- Job: hold a lift-off lid down and sideways while the instrument shakes, and let it go to a one-handed pull. Three clips share that; each should press with about 2 N.
- Datum: z = 0 at the clip's seat in a tray; x = 0 at the foot of the lid's outer face, x outward.
- Lid: its rim comes down to z 3, with a 2 mm wall that leans in by 1°. A channel in it, 17 wide and 0.25 deep, ends below at z 19.5; the clip should rest just above that end.
- The lid is set down from above by hand, so the clip must lead its edge in.
- Room: 5.5 mm inward at the seat, under the rim, and 6.5 mm outward.
- Wiped with ethanol, near a block at up to 100 °C.
- 6,000 a year.

A 2 N spring in 6 mm of room calls for thin strip with a long free length. I use hard 301 stainless, 0.46 × 12 mm, laser cut and formed.

The foot goes inward under the lid's rim, 22 mm wide with two small screws, so it takes no room outside. The strip then rises to z 34.5, turns over and slants back down toward the lid at 10°. That slope is the lead-in: its top stands 0.6 mm outside the lid's edge, and the edge pushes it back on the way down.

At the lower end a 30° kick outward makes a rounded nose at z 20.8, 1.4 mm inside x = 0. The leaning wall and the channel hold it bent by up to 0.8 mm, and the channel's end below it resists lifting.

Stress is low. Even 5 N at the nose gives 5 × 20.8 / 0.42 = 250 MPa at the foot's bend, far under what hard strip bears. The inner bend radii are 2 mm, over four thicknesses.

The part in build123d (millimetres):

```python
"""Lid clip."""

from build123d import *

CUT = Mode.SUBTRACT
CLIP_T, CLIP_W, CLIP_R, CLIP_OUT, CLIP_H, CLIP_RAMP, CLIP_LEAN, CLIP_KICK, CLIP_TIP = 0.46, 12, 2, 5.3, 34.5, 11.4, 10, 30, 3
CLIP_FOOT = (-4.7, 0.1, 22)
CLIP_HOLES = [(-2.3, -8.5), (-2.3, 8.5)]


def clip_path():
    """From the foot's end to the tip: straight lengths, with the bends between them."""
    r = CLIP_R + CLIP_T / 2
    return [CLIP_OUT - r - CLIP_FOOT[0], CLIP_H - CLIP_T - 2 * r, CLIP_RAMP, CLIP_TIP], [90, 180 - CLIP_LEAN, CLIP_KICK]


def clip_foot():
    with BuildSketch() as foot:
        with Locations((sum(CLIP_FOOT[:2]) / 2, 0)):
            RectangleRounded(CLIP_FOOT[1] - CLIP_FOOT[0], CLIP_FOOT[2], 1)
        with Locations(*CLIP_HOLES):
            Circle(1.2, mode=CUT)
    return foot.face()


straights, bends = clip_path()
with BuildPart() as clip:
    with BuildLine(Plane.XZ) as path:
        edge = Line((CLIP_FOOT[0], CLIP_T / 2), (CLIP_FOOT[0] + straights[0], CLIP_T / 2))
        for length, angle in zip(straights[1:], bends):
            arc = JernArc(edge @ 1, edge % 1, CLIP_R + CLIP_T / 2, angle)
            edge = Line(arc @ 1, arc @ 1 + (arc % 1) * length)
    with BuildSketch(Plane((CLIP_FOOT[0], 0, CLIP_T / 2), x_dir=(0, 1, 0), z_dir=(1, 0, 0))):
        Rectangle(CLIP_W, CLIP_T)
    sweep(path=path.wire())
    extrude(clip_foot(), CLIP_T)

result = clip.part
```
